A delivery robot's tower stands on this part, which closes the base from above. One per robot, 3,000 a year, indoors. x runs rearward from the drive axle, y from the middle, z from the floor (mm).

- Below, at z 197: posts with M6 threads at (120, ±165), (±195, ±106) and (−66, ±77.8).
- Above: the tower's four posts, M8, at (−110, ±140) and (70, ±100). The worst presses down with 240 N.
- Two lidars on top at (±178, 0), M4 on a 43 square.
- Rubber stops with M6 studs hang at (0, ±131.5) and (−129, ±131.5).
- A 100 W brake resistor hangs at (−100, 0), M4 on 35 x 37, and needs a heat sink.
- Cable way of 36 at (85, 0).
- Covers, 464 x 396 inside: M4 at (±205, ±80), and at x ±11, z 220, against faces at y ±197.7.
- A sonar needs 88 of width ahead of x −209.
- Trim and hanging stays: M4 at (−60, ±150), (20, ±150) and (±10, ±172).
- Six cable clips hang below: M3 at (±148, ±109) and (−135, ±39).

Nearly everything here is a hole in one level plane, so a plate cut by laser fits: 4 mm S235, powder coated. A tower post stands at most 82 mm from the nearest post below. Taken as a cantilever 80 mm wide, the plate sees 240 × 82 / (80 × 4² / 6) = 92 MPa, well under the 235 MPa yield.

The outline is 438 x 370 mm, which stays clear of the covers. Only at the side seams must it reach them. There it grows to 36 mm wide ears, bent up to z 228 and tapped M4, so the upper seam screws need no separate brackets.

M4 threads are cut straight into the plate for the resistor too. Screwed flat to it, the resistor spreads its heat into the steel. A 10 mm deep notch in the front edge lets the sonar in.

The model, in build123d:

```python
"""Deck. An ear on each side takes the upper screws of the skirts' seam."""

import math
from functools import cache
from build123d import *

SIDES = (-1, 1)
UP = (0, 0, 1)
DOWN = (0, 0, -1)
ACROSS = (0, 1, 0)
CLEAR = {3: 3.4, 4: 4.5, 5: 5.5, 6: 6.6, 8: 9, 10: 11}  # clearance holes by thread


def pair(x, y):
    """A point and its twin on the other side of the robot."""
    return [(x, side * y) for side in SIDES]


def four(x, y):
    return pair(-x, y) + pair(x, y)


def grid(centre, dx, dy):
    return [(centre[0] + x, centre[1] + y) for x, y in four(dx / 2, dy / 2)]


LENGTH, WIDTH, CORNER_R = 462, 394, 62
SIDE_R, END_R = 3000, 2000
BODY_PLAN = (0, WIDTH, SIDE_R)  # x of the widest place, width there, radius of the sides
SONAR_PITCH = 68
DASHES = (73, 220)
DASH_PITCH = 22
UPPER_TABS = pair(-205, 80)
TRIM_SCREWS = pair(-60, 150) + pair(20, 150)
PLATE_T = 4
DECK_Z = 197
POSTS = pair(120, 165) + four(195, 106)
POST_THREAD = 6
GAP_POSTS = pair(-110, 140) + pair(70, 100)
GAP_POST_THREAD = 8
TRUNK_WAY = (85, 0)
WAY_D = 36
STAY_W, STAY_Y, STAY_SCREWS = 36, 197.7, four(10, 172)  # stays and the deck's ears back the skirts' seams
DECK_CLIPS = four(148, 109) + pair(-135, 39)
RESISTOR_AT = (-100, 0)
RESISTOR_SCREWS = grid(RESISTOR_AT, 35, 37)
LIDARS = [(-178, 0), (178, 0)]
LIDAR_PITCH = 43
LIDAR_SCREWS = [p for c in LIDARS for p in grid(c, LIDAR_PITCH, LIDAR_PITCH)]
TRACK = 326
HUB_Z = 26
COLLAR_T = 3
HUB_Y = TRACK / 2 - HUB_Z
ROCKER_T = 5
ROCKER_IN = 89
ROCKER_OUT = HUB_Y - COLLAR_T
PIVOT_X = -66
PIVOT_PLAY = 0.2
BUSH_FLANGE = (24, 1)
PIVOT_POST = (30, 20)
PIVOT_POSTS = pair(PIVOT_X, ROCKER_IN - BUSH_FLANGE[1] - PIVOT_PLAY - PIVOT_POST[1] / 2)
STUD_D = 6
HORN_XS = (0, -129)
BUMP_STOPS = [p for x in HORN_XS for p in pair(x, ROCKER_OUT - ROCKER_T / 2)]
DECK_TAPS = {3: DECK_CLIPS, 4: TRIM_SCREWS + four(*UPPER_TABS[0]) + RESISTOR_SCREWS}


def tan(degrees):
    return math.tan(math.radians(degrees))


@cache
def plan_arcs(form):
    """Centre and angle of a plan's eight arcs about its widest place, clockwise from the right side."""
    middle, width, side_r = form
    side, end = Vector(0, width / 2 - side_r), Vector(LENGTH / 2 + middle - END_R, 0)
    a, b, span = side_r - CORNER_R, END_R - CORNER_R, (end - side).length
    along = (end - side) / span
    foot = (a * a - b * b + span * span) / (2 * span)
    corner = side + along * foot + Vector(along.Y, -along.X) * math.sqrt(a * a - foot * foot)
    side_turn, end_turn = math.degrees(math.asin(corner.X / a)), math.degrees(math.asin(corner.Y / b))
    corner_turn = 90 - side_turn - end_turn
    half = [(side, 2 * side_turn), (corner, corner_turn), (end, 2 * end_turn), (Vector(corner.X, -corner.Y), corner_turn)]
    return half + [(-centre, turn) for centre, turn in half]


def round_plan(shape, form):
    """Carries a shape from the middle of the right side round the plan, arc by arc."""
    centre, turn = plan_arcs(form)[0]
    shape = shape.rotate(Axis(centre, UP), turn / 2)
    for centre, turn in plan_arcs(form):
        yield shape, Axis(centre, DOWN), turn
        shape = shape.rotate(Axis(centre, DOWN), turn)


def plan(out, z=0, form=BODY_PLAN):
    """The plan, offset outward by out."""
    arcs = [[Vector(point) for point in (start, start.rotate(axis, turn / 2), start.rotate(axis, turn))]
            for start, axis, turn in round_plan(Vertex(0, form[1] / 2 + out, z), form)]
    return Face(Wire([Edge.make_three_point_arc(*points) for points in arcs[::-1]]))


def rod(start, way, d, length, draft=0.0):
    """A round pin from start along way; with draft it grows on its way."""
    base = Plane(start, z_dir=way)
    return Solid.make_cone(d / 2, d / 2 + length * tan(draft), length, base) if draft else Solid.make_cylinder(d / 2, length, base)


def folded(points, t):
    """Section of a sheet along a middle line, bent at an inside radius of one thickness."""
    with BuildSketch() as section:
        with BuildLine():
            FilletPolyline(*points, radius=1.5 * t)
        trace(line_width=t)
    return section.sketch


def holes(points, d):
    """Upright holes through everything."""
    return [rod((x, y, -50), UP, d, 1100) for x, y in points]


def tapped(taps):
    return [hole for d, points in taps.items() for hole in holes(points, d)]


def seam_taps(z):
    """Tapped holes on both sides for the screws of a seam."""
    return [rod((s * DASH_PITCH / 2, -WIDTH, z), ACROSS, 4, 2 * WIDTH) for s in SIDES]


middle, ear, top = DECK_Z + PLATE_T / 2, STAY_Y - PLATE_T / 2, DASHES[1] + 8
with BuildPart() as deck:
    with BuildSketch(Plane.YZ):
        add(folded([(-ear, top), (-ear, middle), (ear, middle), (ear, top)], PLATE_T))
    extrude(amount=LENGTH / 2, both=True)
    with BuildSketch():
        add(plan(-12))
        Rectangle(STAY_W, 2 * WIDTH)
        with Locations((-LENGTH / 2, 0)):  # room for the sonar
            RectangleRounded(44, SONAR_PITCH + 20, 4, mode=Mode.SUBTRACT)
    extrude(amount=top, mode=Mode.INTERSECT)
    fillet(deck.edges().filter_by(Axis.Y).group_by(Axis.Z)[-1], 4)
    add(tapped(DECK_TAPS) + seam_taps(DASHES[1]) + holes(POSTS + PIVOT_POSTS, CLEAR[POST_THREAD]) + holes(GAP_POSTS, CLEAR[GAP_POST_THREAD]), mode=Mode.SUBTRACT)
    add(holes(LIDAR_SCREWS + STAY_SCREWS, CLEAR[4]) + holes(BUMP_STOPS, CLEAR[STUD_D]) + holes([TRUNK_WAY], WAY_D), mode=Mode.SUBTRACT)

result = deck.part
```
